- Swivel pin of the front caster under a robot vacuum. Heights in mm above the floor.
- Fork: a plastic block from z 21 to 26 with a 3.92 hole. The pin turns with it and must not work loose.
- Chassis: a 4.2 hole from z 26 to 34, in which the pin swivels freely. The fork must not fall out when the robot is picked up.
- Below the fork, the roller's top is at z 18. Above the chassis there is a space 10 across.
- The roller's axle is at z 9. When the roller meets an edge, the drive wheels can push with up to 35 N before they slip.
- Wet floors, grit, no oiling.
- 50,000 a year.

The push at the axle bends the pin where it leaves the fork: 35 N × 17 mm = 595 N mm. At 4 mm across that is 95 MPa. At 3 mm it would be 225 MPa, about the yield point of soft 430 stainless, so 4 it is. Stainless keeps the swivel free on wet floors.

A headed pin with a groove suits cold heading and thread-type rolling, with no turning. The head is 7 across and 1.5 high. It stops under the fork and leaves 1.5 to the roller. The shank is pressed into the fork, 0.08 tight, and has 0.2 of play in the chassis.

At the top, a groove 3.2 across and 0.65 wide takes a standard clip. It begins 0.15 above the chassis boss, so the fork hangs safely but never binds. The end stands out 1.4 beyond the groove and is chamfered to start it in both holes.

The model, in build123d:

```python
"""Caster stem. z = 0 is at the fork's underside, 21 above the floor."""

from build123d import *

CASTER_ROOF_Z, CASTER_CLIP_Z = 26, 34


def poly(points, r=0):
    with BuildSketch() as sketch:
        area = sum(a[0] * b[1] - a[1] * b[0] for a, b in zip(points, [*points[1:], points[0]]))
        Polygon(*(points if area > 0 else points[::-1]), align=None)
        if r:
            fillet(sketch.vertices(), r)
    return sketch.sketch


def turned(section):
    """A section of (r, z) revolved about z."""
    face = (poly(section) if isinstance(section, list) else section).faces()[0]
    return Solid.revolve(face.rotate(Axis.X, 90), 360, Axis.Z)


FORK_Z = (16.5, 21, CASTER_ROOF_Z)
CASTER_STEM_L = CASTER_CLIP_Z + 2.2 - FORK_Z[1]
CLIP_GROOVE_Z = CASTER_CLIP_Z + 0.15 - FORK_Z[1]

with BuildPart() as stem:
    add(turned([(0, -1.5), (3.1, -1.5), (3.5, -1.1), (3.5, 0), (2, 0), (2, CLIP_GROOVE_Z), (1.6, CLIP_GROOVE_Z), (1.6, CLIP_GROOVE_Z + 0.65), (2, CLIP_GROOVE_Z + 0.65),
                (2, CASTER_STEM_L - 0.3), (1.7, CASTER_STEM_L), (0, CASTER_STEM_L)]))

result = stem.part
```
